The sleeve is what the user turns on this keyless chuck, and its inside closes the jaws. Distances run rearward from its nose.

- Three jaws at 120 degrees: backs at 20 degrees to the axis, on a cone of 15.2 mm diameter at 0.5. Their outer corners reach radius 11.2 at 15.4 when shut, 16.5 at 30.1 when open.
- Jaw guide: driven by the sleeve through six ridges, 2.3 wide and 20 across, on a 15 mm spigot from 0.2 to 7.2, 30 degrees either side of each jaw. Its 27.94 barrel ends at 39.5.
- Body: 27.97 journals from 40.1; ring face at 68.0. Leave 0.5 end float.
- Balls: 24 of 3.5 mm on a 28 circle at 49.4, fed in from outside. They load the rear flank at 45 degrees with 17 kN.
- Plug for that opening: M5 x 0.5, head 5.8 x 0.5, 2.6 below the head.

Hand torque 10 Nm; diameter limit 45; oily; 6,000 a year.

Cone and ball track take high contact pressure, so the sleeve is 16MnCr5, turned from bar, case-hardened and ground. The plug's thread is kept out of the case.

The cone runs at 20 degrees a side from a 15.2 mm mouth to a 34 mm recess. The recess clears the open jaws and gives the grinding wheel its run-out. Behind it, one 28 mm bore centres the guide and runs on the body, and it is ground in the same chucking as the cone. Six broached grooves, 2.5 mm wide, give the ridges 0.1 mm a side.

The filling hole is 4.5 mm and lies 1.4 mm ahead of the track. It ends 28 degrees up the rear flank, so the middle of the balls' path, at 45 degrees, is unbroken. The plug's head sits in a 6 mm seat.

The diamond knurl is 40.2 mm across. Over the recess it leaves about 2.7 mm of wall.

The part in CadQuery (millimetres):

```python
"""Sleeve."""

import cadquery as cq
from math import cos, hypot, radians, sin, tan

JAW_OUT = 6.6
JAW_AT = -90
SLOPE = 20
TAN = tan(radians(SLOPE))
STROKE = 14.7  # for shanks from 0.3 to 10: the jaws open to 10.9, or 10.1 with all play against them
BORE_D = 28  # the sleeve's bore, and the circle of the balls
BALL_D = 3.5
RACE_R, CONTACT_ANGLE = 1.8, 45
RACE_SHIFT = (RACE_R - BALL_D / 2) * cos(radians(CONTACT_ANGLE))
EDGE = 0.3
KNURL_TEETH, KNURL_ROW = 90, 0.7
KNURL_CREST, KNURL_ROOT = 0.01, 0.35  # under the turned diameter
TIP_R = 5
JAW_L = 22
SLEEVE_L = 67.5
NOSE_D, NOSE_EDGE, HOOD_TO = 28.5, 0.6, 15.3
LAND_D, LAND_TO = 39.3, 41.1
GRIP_D, GRIP_FROM, GRIP_TO = 40.2, 19.6, 37.8  # diamond knurl
BAND_D, BAND_TO = 38, 55
NECK_D = 36
STEP_ANGLE = 30
MOUTH_D = 15.2  # the cone backs the jaws to half a millimetre from the nose
KEYS, KEY_W, KEY_D, KEY_ROOT_R, KEY_CORNER_R = 6, 2.5, 21, 1.6, 0.5  # square-sided grooves in the mouth
RECESS_D, RECESS_TO, RECESS_R = 34, JAW_L + STROKE - JAW_OUT + 0.6, 0.8  # room for the open jaws
PLUG_D, PLUG_AT, PLUG_Z = 6, 183, 48
PLUG_THREAD_D, PLUG_PITCH, TAP_DEPTH, TAP_LEAD, SEAT_DEPTH = 5, 0.5, 3.4, 0.75, 0.5  # ISO 261 M5 x 0.5
FILL_D = PLUG_THREAD_D - PLUG_PITCH
FILL_AHEAD = 1.4
RACE_Z = PLUG_Z + FILL_AHEAD


def cone_z(d):
    """Height over the jaws' tips at which the sleeve's inner cone is d across."""
    return (d / 2 - TIP_R) / TAN


def rise(large_d, small_d):
    """Height of the slanted step between two diameters of the sleeve."""
    return (large_d - small_d) / 2 * tan(radians(STEP_ANGLE))


HOOD = [(NOSE_D / 2 - NOSE_EDGE, 0), (NOSE_D / 2 + NOSE_EDGE * TAN, NOSE_EDGE), (LAND_D / 2, HOOD_TO),
        (LAND_D / 2, GRIP_FROM - rise(GRIP_D, LAND_D)), (GRIP_D / 2, GRIP_FROM)]
BARREL = [(GRIP_D / 2, GRIP_TO), (LAND_D / 2, GRIP_TO + rise(GRIP_D, LAND_D)),
          (LAND_D / 2, LAND_TO), (BAND_D / 2, LAND_TO + rise(LAND_D, BAND_D)),
          (BAND_D / 2, BAND_TO), (NECK_D / 2, BAND_TO + rise(BAND_D, NECK_D)),
          (NECK_D / 2, SLEEVE_L - EDGE), (NECK_D / 2 - EDGE, SLEEVE_L)]
CONE = [(d / 2, cone_z(d) - JAW_OUT) for d in (RECESS_D, MOUTH_D)]


def polar(angle, r=1, z=0):
    return r * cos(radians(angle)), r * sin(radians(angle)), z


def knurl_grooves(d, start, end):
    """What the knurling wheels press out of diameter d: a ring lined with diamonds, which runs on past both ends."""
    rows = round((end - start) / KNURL_ROW) + 2
    bottom = (start + end - rows * KNURL_ROW) / 2

    def point(column, row):
        depth = KNURL_ROOT if (column + row) % 2 else KNURL_CREST
        return cq.Vector(*polar(column * 180 / KNURL_TEETH, d / 2 - depth, bottom + row * KNURL_ROW))

    def face(points):
        return cq.Face.makeFromWires(cq.Wire.makePolygon(points, close=True))

    flanks = [face([point(row % 2, row), point(row % 2 + side, row), point(row % 2, row + up)])
              for row in range(rows + 1) for side in (-1, 1) for up in (-1, 1) if 0 <= row + up <= rows]
    places = [cq.Location(cq.Vector(0, 0, 0), cq.Vector(0, 0, 1), k * 360 / KNURL_TEETH) for k in range(KNURL_TEETH)]
    lining = [flank.moved(place) for place in places for flank in flanks]

    blank = cq.Workplane("XY", origin=(0, 0, bottom)).circle(d / 2 + 1).extrude(rows * KNURL_ROW)
    ends = [cq.Face.makeFromWires(blank.faces(side).val().outerWire(),
                                  [cq.Wire.makePolygon([point(k, row) for k in range(2 * KNURL_TEETH)], close=True)])
            for side, row in (("<Z", 0), (">Z", rows))]
    return cq.Solid.makeSolid(cq.Shell.makeShell([*lining, *ends, blank.faces("%CYLINDER").val()]))


def key_grooves():
    """The mouth and its grooves, one on each side of every jaw."""
    grooves = cq.Workplane("XY").circle(MOUTH_D / 2).extrude(RECESS_TO)
    pair = cq.Workplane("XY").rect(KEY_D, KEY_W).extrude(RECESS_TO).edges("|Z").fillet(KEY_CORNER_R)
    for k in range(KEYS // 2):
        grooves = grooves.union(pair.rotate((0, 0, 0), (0, 0, 1), (2 * k + 1) * 180 / KEYS))

    def is_root(edge):
        c = edge.Center()
        return abs(hypot(c.x, c.y) - MOUTH_D / 2) < 0.01 and abs(c.y) > EDGE

    return grooves.edges("|Z").filter(is_root).fillet(KEY_ROOT_R)


outline = [*HOOD, *BARREL, (BORE_D / 2 + EDGE, SLEEVE_L), (BORE_D / 2, SLEEVE_L - EDGE),
           (BORE_D / 2, RECESS_TO), (RECESS_D / 2, RECESS_TO), *CONE,
           (MOUTH_D / 2, EDGE), (MOUTH_D / 2 + EDGE, 0)]
wall = (
    cq.Sketch()
    .polygon([*outline, outline[0]])
    .vertices(cq.selectors.NearestToPointSelector((RECESS_D / 2, RECESS_TO, 0)))
    .fillet(RECESS_R)
    .reset()
    .push([(BORE_D / 2 - RACE_SHIFT, RACE_Z)])  # outer ball track
    .circle(RACE_R, mode="s")
    .reset()
)
sleeve = cq.Workplane("XZ").placeSketch(wall).revolve(360, (0, 0, 0), (0, 1, 0))
sleeve = sleeve.cut(key_grooves())  # six grooves that drive the guide

# filling hole, tapped for the plug
plug_hole = (
    cq.Workplane("XY", origin=(0, 0, PLUG_Z))
    .polyline([
        (BAND_D / 2 + 1, 0),
        (BAND_D / 2 + 1, PLUG_D / 2),
        (BAND_D / 2 - SEAT_DEPTH, PLUG_D / 2),
        (BAND_D / 2 - SEAT_DEPTH, PLUG_THREAD_D / 2),
        (BAND_D / 2 - TAP_DEPTH + TAP_LEAD, PLUG_THREAD_D / 2),
        (BAND_D / 2 - TAP_DEPTH, FILL_D / 2),  # the thread runs out before the track
        (BORE_D / 2 - 1, FILL_D / 2),
        (BORE_D / 2 - 1, 0),
    ])
    .close()
    .revolve(360, (0, 0, 0), (1, 0, 0))
    .rotate((0, 0, 0), (0, 0, 1), PLUG_AT - JAW_AT)
)
sleeve = sleeve.cut(plug_hole)
sleeve = sleeve.cut(cq.Workplane(obj=knurl_grooves(GRIP_D, GRIP_FROM, GRIP_TO)), clean=False)

result = sleeve
```
